Design the arm that carries one front motor of a quadcopter. Stations run from the craft's centre.

- Root: M3 screws at 44.5 mm on the centreline and at 57 mm, 10 mm to either side, between a plate below and spacers of 5 mm diameter above. The plates end at 61 mm.
- Motor axis at 192.5 mm: M3 screws on 16 × 19 or 19 × 25 mm, or three M2 on a 32 mm circle; 8 mm for the shaft end.
- A clip-on leg, 6.35 mm thick, at 171.5 mm. It grips faces 24.8 mm apart and a thickness of 6.2 to 6.5 mm, and must not slide along the arm.
- Motor leads are tied along it and enter the stack.

Thrust is 10 N, with 3 mm of lift allowed. Landing puts 40 N up at the leg, and 20 N along the arm 53.5 mm below its underside. One of the pair is fitted upside down. It must mark the front in flight and weigh under 40 g. 1,200 a year.

Stiffness comes first. Two 4.4 mm rails of 6.35 mm glass-epoxy, with the weave lengthwise, lift about 2.4 mm at 10 N. The landing gives 94 MPa at the root window, against about 400 MPa. The sheet is orange right through, which marks the front. Quarter-inch sheet is commonly sold to about ±0.5 mm, which is too loose for the leg's grip, so each sheet must be measured and only 6.2 to 6.5 mm used.

It is drilled and routed flat. The beam is 28 mm wide and flares into a 38 mm pad. Truss bays save about 15 g and bring it to 36 g; without them it would miss the limit.

Notches 6.6 mm wide and 1.6 mm deep hold the leg lengthwise. Their corners are drilled 1 mm to clear its edges.

Radial slots accept both M3 patterns, and an 8.5 mm hole clears the shaft. Leads pass through a window starting at 61.5 mm, just outside the plates, and are tied through four 2.2 mm holes.

Pad, notches and bolts are symmetrical about the centreline, and the bolt holes have lead-ins on both faces, so it fits either way up.

The model, in CadQuery:

```python
"""Front arm. Origin on the rotor axis, on the underside; +x points outward. It fits either way up."""

import cadquery as cq
from math import cos, radians, sin, tan

ARM_T = 6.35
LEG_T = 6.35  # faced to +-0.05, since it fits the arm's seats and 1/4 inch acetal is sold oversize
REACH = 192.5  # frame centre to rotor axis
BOLT_HOLE = 3.2  # close clearance for M3
LEAD_IN = 0.3  # chamfer at both mouths of the root bolt holes
BOLT_IN, BOLT_OUT, BOLT_SIDE = 44.5, 57, 10  # rows from the frame's centre, and offset across the arm
ROOT_BOLTS = [(BOLT_IN, 0), (BOLT_OUT, -BOLT_SIDE), (BOLT_OUT, BOLT_SIDE)]
ARM_W = 28
ROOT_AT, ROOT_R = 39.5, 8  # rounded inner end
RAIL_W = 4.4
WINDOW_W = ARM_W - 2 * RAIL_W
ROOT_WINDOW, ROOT_WINDOW_R = (61.5, 71.5), 3.2
BAY_START = 79
CROSS_BAR_AT, CROSS_BAR_W = 117.3, 5.4
DIAGONALS_AT, DIAGONAL_W, DIAGONAL_ANGLE = (91.5, 146.5), 4.2, 24.5
TRUSS_R = 2.4
TIE_HOLE, TIE_FIRST, TIE_PITCH, TIE_SIDE, TIE_COUNT = 2.2, 75, 28.5, 10, 4  # on alternate rails
PAD_D = 38
PAD_WEB_R = 21.5  # the last window ends on this circle
FLARE_ANGLE, FLARE_R = 20, 8
FLARE_END = (REACH - PAD_D / 2 * sin(radians(FLARE_ANGLE)), PAD_D / 2 * cos(radians(FLARE_ANGLE)))
NECK_AT = FLARE_END[0] - (FLARE_END[1] - ARM_W / 2) / tan(radians(FLARE_ANGLE))
SHAFT_HOLE = 8.5  # clears the motor's shaft and circlip
VENT_D, VENT_AT = 9, 12.5
MOTOR_SLOT = (8, 13.5)  # takes the 16 x 19 and 19 x 25 M3 motor patterns
TRIPOD_HOLE, TRIPOD_PCD = 2.2, 32  # three-screw M2 motor mount
LEG_AT = 171.5
SEAT_W, SEAT_DEPTH = LEG_T + 0.25, 1.6  # a notch in each edge takes a prong, and locates the leg along the arm
SEAT_FLOOR = ARM_W / 2 - SEAT_DEPTH
SEAT_RELIEF_D, SEAT_RELIEF_INSET = 1, 0.3  # the notch's corners are drilled to clear the leg's edges

stations = cq.Workplane("XY", origin=(-REACH, 0, 0))
motor = cq.Workplane("XY")

# Beam and motor pad
arm = (
    stations.moveTo(ROOT_AT, -ARM_W / 2)
    .lineTo(ROOT_AT, ARM_W / 2)
    .lineTo(NECK_AT, ARM_W / 2)
    .lineTo(*FLARE_END)
    .threePointArc((REACH + PAD_D / 2, 0), (FLARE_END[0], -FLARE_END[1]))
    .lineTo(NECK_AT, -ARM_W / 2)
    .close()
    .extrude(ARM_T)
)
arm = arm.edges("|Z").edges(">>X[1]").fillet(FLARE_R)
arm = arm.edges("|Z").edges("<X").fillet(ROOT_R)

# Seats for the leg's prongs
seat_y = (SEAT_FLOOR + PAD_D / 2) / 2
seats = (
    stations.pushPoints([(LEG_AT, -seat_y), (LEG_AT, seat_y)])
    .rect(SEAT_W, PAD_D / 2 - SEAT_FLOOR)
    .extrude(ARM_T)
)
relief_x, relief_y = SEAT_W / 2 - SEAT_RELIEF_INSET, SEAT_FLOOR + SEAT_RELIEF_INSET
reliefs = (
    stations.pushPoints([(LEG_AT + i * relief_x, j * relief_y) for i in (-1, 1) for j in (-1, 1)])
    .circle(SEAT_RELIEF_D / 2)
    .extrude(ARM_T)
)
arm = arm.cut(seats).cut(reliefs)

# Truss: a window on each side of the diagonal, in the bays before and after the cross bar
slope = tan(radians(DIAGONAL_ANGLE))
half_diagonal = DIAGONAL_W / 2 / cos(radians(DIAGONAL_ANGLE))  # measured along y
pad_web = motor.circle(PAD_WEB_R).extrude(ARM_T)
bays = [(BAY_START, CROSS_BAR_AT - CROSS_BAR_W / 2), (CROSS_BAR_AT + CROSS_BAR_W / 2, REACH)]
for diagonal_at, (start, end) in zip(DIAGONALS_AT, bays):
    for side, x in ((1, start), (-1, end)):
        corners = [
            (x, slope * (x - diagonal_at) + side * half_diagonal),
            (x, side * WINDOW_W / 2),
            (diagonal_at + side * (WINDOW_W / 2 - half_diagonal) / slope, side * WINDOW_W / 2),
        ]
        window = stations.polyline(corners).close().extrude(ARM_T).cut(pad_web)
        arm = arm.cut(window.edges("|Z").fillet(TRUSS_R))

# Window for the motor leads
arm = arm.cut(
    stations.center(sum(ROOT_WINDOW) / 2, 0)
    .rect(ROOT_WINDOW[1] - ROOT_WINDOW[0], WINDOW_W)
    .extrude(ARM_T)
    .edges("|Z")
    .fillet(ROOT_WINDOW_R)
)

# Motor face
arm = arm.cut(motor.circle(SHAFT_HOLE / 2).extrude(ARM_T))
arm = arm.cut(
    motor.pushPoints([(0, -VENT_AT), (VENT_AT, 0), (0, VENT_AT)]).circle(VENT_D / 2).extrude(ARM_T)
)
arm = arm.cut(
    motor.polarArray(sum(MOTOR_SLOT) / 2, 45, 360, 4)
    .slot2D(MOTOR_SLOT[1] - MOTOR_SLOT[0] + BOLT_HOLE, BOLT_HOLE)
    .extrude(ARM_T)
)
arm = arm.cut(motor.polarArray(TRIPOD_PCD / 2, 60, 360, 3).circle(TRIPOD_HOLE / 2).extrude(ARM_T))

# Root bolts and tie holes
arm = arm.cut(stations.pushPoints(ROOT_BOLTS).circle(BOLT_HOLE / 2).extrude(ARM_T))
mouths = cq.selectors.BoxSelector(
    (BOLT_IN - REACH - 1, -BOLT_SIDE - 1, -1),
    (BOLT_OUT - REACH + 1, BOLT_SIDE + 1, ARM_T + 1),
)
arm = arm.edges("%CIRCLE").edges(mouths).chamfer(LEAD_IN)
arm = arm.cut(
    stations.pushPoints(
        [(TIE_FIRST + k * TIE_PITCH, TIE_SIDE if k % 2 else -TIE_SIDE) for k in range(TIE_COUNT)]
    )
    .circle(TIE_HOLE / 2)
    .extrude(ARM_T)
)

result = arm
```
